- Trigger lever of an outdoor drop-out fuse, 2,000 a year. The fuse link's tail holds it. When the link melts, it must free a catch and whip the tail out of the fuse tube, even after years unattended.
- Datum: its pivot axis at mid-width, x along the tube away from the open end, z toward the tube.
- Pivot: 4.92 mm pin through a boss 10.8 mm wide and 11 mm across.
- Catch: two arms, each 2 mm thick and 11.4 mm apart inside, with tips at x 6.5 and upper faces at z 10. Together they push up with up to 65 N (2,800 N mm / 43 mm).
- Tail: up to 5 mm thick, 44 N steady pull at most. It leaves the tube at x 29, z 35, passes round the lever and is clamped at x 32, z -22.
- Motion: set leaning 14° toward the tube, thrown back 50° by a 0.24 N m spring.
- Stops, both 8 mm wide: when set, the inside of the lever's back rests on one, 7.5 mm from the pivot axis; when thrown, the back's lower end lands on the other, 6 mm from the axis.
- Once thrown, it passes through a 17 mm gap between contact fingers.

The catch pushes with 65 N, but the tail may carry only 44 N, so this part is a lever. The push on its hooks passes about 8 mm from the pin's axis, and the tail lies in a notch almost 30 mm from it. I estimate 30 N in the tail, to be tested.

It is laser cut from 1.5 mm brass and bent into a U. One blank then gives a hook for each arm, with no die, and brass does not rust at the pivot. The U is 11.4 mm wide inside, which leaves 0.3 mm on each side of the boss. Outside it is 14.4 mm, so it passes the 17 mm gap.

Each hook laps its arm by 2.5 mm. The pressure is 65 / (2 × 2.5 × 1.5) = 9 N/mm², and the hooks slip off within about 13° of turn. The rest of the 50° throws the tail.

The notch is 6 mm wide for tails up to 5 mm. The 5.2 mm pin holes leave 0.28 mm of play, so that dirt does not bind them.

The part in CadQuery (millimetres):

```python
"""Flipper, the trigger lever.

The origin is the brief's, on the pivot axis at mid-width, but the lever is drawn upright: z runs along it, without its lean of 14 degrees.
"""

import math

import cadquery as cq

COLLAR_GAP = 12
DRAW = 0.6  # the catch's arms are drawn together by this much in assembly, to 11.4
FLIP_AT = (-17, 7)  # the pivot; this and CATCH_AT are from the axis on which the fuse tube swings, with x and z along the brief's
CATCH_AT, CATCH_LAP = (-10.5, 17), 2.5  # the flipper hooks over the catch's arms, which leaves about 30 N on the link
FLIP_T, FLIP_BACK, FLIP_L, FLIP_HEEL, FLIP_LEAN = 1.5, 9, 31, 6, 14
PIN_D = 5
BUSH_L = COLLAR_GAP - DRAW
FLIP_W = BUSH_L + 2 * FLIP_T


def channel(back, width, radius):
    """Upright bar from the back to x = 8, with its two back edges rounded."""
    return (
        cq.Workplane("XY")
        .box(8 + back, width, 2 * FLIP_L)
        .translate(((8 - back) / 2, 0, 0))
        .edges("|Z and <X")
        .fillet(radius)
    )


def outline(*corners):
    """Plate across the flipper with corners (x, z) or (x, z, radius)."""
    plate = cq.Workplane("XZ").polyline([c[:2] for c in corners]).close().extrude(FLIP_W, both=True)
    for x, z, radius in (c for c in corners if len(c) == 3):
        plate = plate.edges(cq.selectors.NearestToPointSelector((x, 0, z))).fillet(radius)
    return plate


def seen_from_flipper(x, z):
    """Turn a point that is given like FLIP_AT into the upright flipper's x and z."""
    dx, dz = x - FLIP_AT[0], z - FLIP_AT[1]
    lean = math.radians(FLIP_LEAN)
    return dx * math.cos(lean) - dz * math.sin(lean), dx * math.sin(lean) + dz * math.cos(lean)


hook = [seen_from_flipper(CATCH_AT[0] + x, CATCH_AT[1]) for x in (-1.5, CATCH_LAP)]
flipper = (
    channel(FLIP_BACK, FLIP_W, 2 * FLIP_T)
    .cut(channel(FLIP_BACK - FLIP_T, BUSH_L, FLIP_T))
    .intersect(
        outline((-FLIP_BACK, -FLIP_HEEL), (4.6, -FLIP_HEEL, 5), (4.6, 2, 4), (*hook[0], 0.8), hook[1], (hook[1][0], 15, 1.5), (0, 18.5, 2),
                (0, FLIP_L, 2), (-FLIP_BACK, FLIP_L))
    )
    .cut(cq.Workplane("XZ").circle(PIN_D / 2 + 0.1).extrude(FLIP_W, both=True))
    # notch for the link's tail
    .cut(cq.Workplane("YZ", origin=(0, 0, FLIP_L)).circle(3).extrude(2 * FLIP_BACK, both=True))
)

result = flipper
```
